- Sets a chain sprocket at the right place along a shaft in a pallet shuttle's lift, and helps to locate that shaft endwise. It carries no drive torque.
- Shaft: 20 mm ground.
- At 0 mm: the side of a 6004 bearing. Only its inner ring, about 27 mm across, may be touched.
- From 0 to 3 mm: a wall with a 36 mm hole round the shaft.
- At 36 mm: the sprocket's end face, 26.5 mm across.
- The sprocket's clamp is slackened whenever the chain is tensioned; this part must not wander then.
- One per shuttle, 300 a year.

Length is the one size that counts: 36 mm from bearing to sprocket. A ring turned from C45 bar and parted off gives that directly. The 20 mm bore fits the ground shaft.

The first 5 mm are only 26.5 mm across, so this nose touches the bearing's inner ring and not its seal. It also carries the wider body 2 mm clear of the wall.

The body is 32 mm across, which leaves 6 mm of wall for an M4 thread halfway along. A set screw there turns the sleeve into a collar that stays put while the sprocket's clamp is slack. The screw only has to hold position, since the sleeve passes no torque. Edges have a 0.3 mm lead-in.

The model, in OpenSCAD:

```openscad
// Lay sleeve.

$fn = 96;

LEAD = 0.3;                                 // lead-in
LAY_D = 20;
LIFT_ROWS = [-71, -35];

ROWS_APART = LIFT_ROWS[1] - LIFT_ROWS[0];
LAY_NOSE = [26.5, 5];                       // diameter, length
SLEEVE_BODY = 32;
TAP_D = 4;
TAP_DEPTH = (SLEEVE_BODY - LAY_D) / 2 + 0.5;
eps = 0.01;

// The turned section, with a lead-in on each outer corner and at both ends of the bore.
module section() {
    nose = LAY_NOSE[0] / 2;
    body = SLEEVE_BODY / 2;
    bore = LAY_D / 2;
    polygon([
        [nose - LEAD, 0],
        [nose, LEAD],
        [nose, LAY_NOSE[1]],
        [body - LEAD, LAY_NOSE[1]],
        [body, LAY_NOSE[1] + LEAD],
        [body, ROWS_APART - LEAD],
        [body - LEAD, ROWS_APART],
        [bore + LEAD, ROWS_APART],
        [bore, ROWS_APART - LEAD],
        [bore, LEAD],
        [bore + LEAD, 0]
    ]);
}

// A long set collar that holds the sprocket 36 mm from the bearing, whose side is Z = 0.
module lay_sleeve() {
    difference() {
        rotate_extrude() section();

        // tapped hole for the set screw
        translate([SLEEVE_BODY / 2 + eps, 0, ROWS_APART / 2])
            rotate([0, -90, 0])
                cylinder(d = TAP_D, h = TAP_DEPTH + eps);
    }
}

lay_sleeve();
```
